The controls of a pool robot sit at its rear in a sealed box, of which this is the front and sides; it goes 3 m deep, sees sun and chlorine, and is made 20,000 times a year. It drops into an opening 145 x 31 mm in the rear shell and is held at 79 mm either side of the middle by 3 mm screws; a flat back with the cable closes it 22 mm below the shell's surface. Along its length, from the middle, it carries a 12 mm switch at -54, a 20 mm speaker at -27, a 6 mm lever switch at 0, three 3 mm light pipes round +27 and a 12 mm charging socket at +56 mm, and behind the lights a 36 x 24 mm board with holes 28 mm apart.

The box is tough polycarbonate, moulded in one piece with its sides so that only the back needs a joint. Its face is 2.5 mm thick over the hollow. At 3 m, 0.029 MPa across the 30 mm width gives about 3 MPa in bending, which is little for polycarbonate.

The face spreads to 168 x 36 mm and covers the edge of the shell's opening; both screws pass through it, with their heads on top. The sides are drafted inside and out, from 2.2 mm thick at the face to 1.6 mm at the back, and the core leaves toward the open back.

Each control has a round hole for its own threaded body. Raised frames, 1 mm high, surround switch, lever and socket. The speaker lies behind seven 2 mm holes and a shallow recess, which gives its cone room to move. Two blind posts carry the board 8 mm below the shell's surface, so that its screws never pierce the face.

The part in CadQuery (millimetres):

```python
"""Panel."""

import math
import cadquery as cq

DRAFT = 1.0
LOW_DRAFT = 0.6
SMALL_PILOT, SMALL_CLEAR, SMALL_BOSS = 2.3, 3.2, 6.2  # pilot and boss for the board's 2.9 mm thread-forming screws, clearance for the panel's 3 mm screws
PANEL_L = 144
PANEL_W = 30
PANEL_DEEP = 24
PANEL_SCREW = 79
SWITCH_X, LEVER_X, SOCKET_X, SPEAKER_X, LAMPS_X = -54, 0, 56, -27, 27
PANEL_HOLES = [(-14, 0), (14, 0)]
LAMP_PITCH = 7
LENS_D = 3


def tan(degrees):
    return math.tan(math.radians(degrees))


def polar(r, degrees, x=0, y=0):
    return x + r * math.cos(math.radians(degrees)), y + r * math.sin(math.radians(degrees))


def oblong(length, width, r, inset=0, x=0, z=0):
    """A rectangle with round corners at height z, moved in by inset."""
    return cq.Workplane(origin=(x, 0, z)).rect(length - 2 * r, width - 2 * r).offset2D(r - inset).val()


def prism(length, width, r, start, end, draft=DRAFT, inset=0, x=0):
    """The oblong at height start, narrowing by draft on its way to end."""
    lean = abs(end - start) * tan(draft)
    foot = oblong(length, width, r, inset, x, start)
    top = oblong(length, width, r, inset + lean, x, end)
    return cq.Workplane(obj=cq.Solid.makeLoft([foot, top], True))


def posts(spots, d, start, end, draft):
    """One along z at each spot, d across at start, narrowing by draft."""
    length = end - start
    cone = cq.Solid.makeCone(d / 2, d / 2 - length * tan(draft), length)
    return cq.Workplane(origin=(0, 0, start)).pushPoints(spots).eachpoint(lambda loc: cone.moved(loc))


def pilots(spots, d, start, end):
    """Deep holes for thread-forming screws, drafted from their mouths at start."""
    return posts(spots, d + 0.1, start, end, LOW_DRAFT)


PANEL_FACE = 3
PANEL_WALL = 2.5
LAMPS_Z = -8
LAMPS = [(LAMPS_X + k * LAMP_PITCH, 0) for k in (-1, 0, 1)]
PANEL_POSTS = [(LAMPS_X + x, y) for x, y in PANEL_HOLES]
SPEAKER_HOLES = [(SPEAKER_X, 0), *(polar(5, 60 * k, SPEAKER_X) for k in range(6))]

panel = (
    cq.Workplane("XY")
    .rect(2 * PANEL_SCREW + 10, PANEL_W + 6)
    .extrude(PANEL_FACE)
    .edges("|Z")
    .fillet(9)
    .union(prism(PANEL_L, PANEL_W, 6, 0, 2 - PANEL_DEEP))
    .cut(prism(PANEL_L, PANEL_W, 6, PANEL_FACE - PANEL_WALL, 2 - PANEL_DEEP, -LOW_DRAFT, 2.2))
    .edges()
    .filter(lambda e: abs(e.Center().z - (PANEL_FACE - PANEL_WALL)) < 0.01)
    .fillet(PANEL_WALL / 2)
    .union(posts(PANEL_POSTS, SMALL_BOSS - 0.6, LAMPS_Z, 1, -DRAFT))
    .cut(pilots(PANEL_POSTS, SMALL_PILOT, LAMPS_Z, 0.8))
)

for x in (SWITCH_X, LEVER_X, SOCKET_X):  # a raised frame round each control
    frame = prism(28, 24, 4, PANEL_FACE, PANEL_FACE + 1, 5, x=x)
    panel = panel.union(frame.cut(prism(28, 24, 4, PANEL_FACE, PANEL_FACE + 1, -5, 1.6, x)))

panel = panel.cut(cq.Workplane(origin=(SPEAKER_X, 0, 0.5)).circle(17 / 2).extrude(0.8))  # room for the speaker's cone

panel = panel.copyWorkplane(cq.Workplane("XY", origin=(0, 0, PANEL_FACE + 1)))
for spots, d in (
    (LAMPS, LENS_D + 0.05),
    (SPEAKER_HOLES, 2),
    ([(SWITCH_X, 0), (SOCKET_X, 0)], 12.2),
    ([(LEVER_X, 0)], 6.2),
    ([(PANEL_SCREW, 0), (-PANEL_SCREW, 0)], SMALL_CLEAR),
):
    panel = panel.pushPoints(spots).hole(d)

result = panel
```
